The setter of a spray nozzle adjusts its liquid with this needle, by hand, from shut to full, and must be able to trim by a tenth of full flow. Heights are from the edge of the 2 mm seat, on the needle's axis.

The housing has a 5 H7 bore from 0.7 to 7, with a 2 mm outlet drilling across it at 1.5, and an M6 × 0.5 thread from 8.3 to its top face at 17. A 3.2 × 1 O-ring seals the bore and must never leave it. A 2 mm stop pin crosses at 8.6, its centreline 2.6 mm from the axis, and limits the opening to 2.5 mm.

A 5 mm high locknut goes on the thread above the housing. The height limit is 39 mm.

Liquid is 4 bar, but can be trapped at 23. Wet, 100 °C; 3,000 a year.

A cone with 10 degrees a side gives a gentle opening. At the full 2.5 mm lift it frees 2.2 mm² of the seat, and the 0.5 mm pitch spreads that over five turns.

Above the cone, a 4.95 mm stem carries the O-ring in a groove at 3.6 mm. The stem ends at 5.1 in a 3 mm waist. The pin lies in this waist, and after 2.5 mm of lift the stem's shoulder meets it, with the ring still inside the bore.

With the needle shut, trapped liquid at 23 bar pushes up with about 40 N, which the thread carries easily.

The knob is 10.5 mm across and 7 mm high, with a straight knurl for wet fingers. Its underside stays 7.5 mm above the housing when shut, which leaves the locknut room to back off.

Brass C360 turns cleanly and doesn't rust. Cone, stem and thread are cut in one chucking to keep them in line.

The part in CadQuery (millimetres):

```python
"""Flow needle."""

from math import radians, tan
import cadquery as cq

FINE_EDGE = 0.2
NEEDLE_RING = (3.2, 1)
GROOVE_W = {1: 1.4, 1.5: 2}  # by cord
GROOVE_DEPTH = {1: 0.85, 1.5: 1.3, 2: 1.65}  # the gap that squeezes each cord
PLAY = 0.05
KNOB_D, KNOB_H, KNOB_EDGE, KNURL_TEETH, KNURL_DEPTH = 10.5, 7, 0.4, 36, 0.3
NEEDLE_D = 6
STEM_BORE = 5
SEAT_D = 2
CONE_ANGLE, CONE_TIP, CONE_TOP = 10, -2.5, 2.1  # heights from the cone's seat line
STEM_GROOVE, WAIST_START, THREAD_START, KNOB_START = 3.6, 5.1, 9.8, 24.5
WAIST_D, RELIEF_D, RELIEF_W = 3, 5.2, 1.4


def turned(profile):
    """A solid of revolution about z, through points (radius, z)."""
    return cq.Workplane("XZ").polyline(profile).close().revolve(360, (0, 0), (0, 1))


def groove(bore, ring, middle, play=PLAY):
    """Profile points of an O-ring groove in a piece that slides in this bore."""
    rim, floor, half = (bore - play) / 2, bore / 2 - GROOVE_DEPTH[ring[1]], GROOVE_W[ring[1]] / 2
    return [(rim, middle - half), (floor, middle - half), (floor, middle + half), (rim, middle + half)]


def cone_radius(z):
    return SEAT_D / 2 + z * tan(radians(CONE_ANGLE))


stem, thread, knob, top = (STEM_BORE - PLAY) / 2, NEEDLE_D / 2, KNOB_D / 2, KNOB_START + KNOB_H
needle = turned([(0, CONE_TIP), (cone_radius(CONE_TIP), CONE_TIP), (cone_radius(CONE_TOP), CONE_TOP),
                 (stem - FINE_EDGE, CONE_TOP), (stem, CONE_TOP + FINE_EDGE), *groove(STEM_BORE, NEEDLE_RING, STEM_GROOVE),
                 (stem, WAIST_START), (WAIST_D / 2, WAIST_START), (WAIST_D / 2, THREAD_START),
                 (stem, THREAD_START), (thread, THREAD_START + thread - stem), (thread, KNOB_START - RELIEF_W),
                 (RELIEF_D / 2, KNOB_START - RELIEF_W), (RELIEF_D / 2, KNOB_START), (knob - KNOB_EDGE, KNOB_START),
                 (knob, KNOB_START + KNOB_EDGE), (knob, top - KNOB_EDGE), (knob - KNOB_EDGE, top), (0, top)])

# Straight knurl
knurl = (
    cq.Workplane("XY")
    .workplane(offset=KNOB_START)
    .polarArray(knob, 0, 360, KNURL_TEETH)
    .polygon(4, 2 * KNURL_DEPTH)
    .extrude(KNOB_H)
)

result = needle.cut(knurl)
```
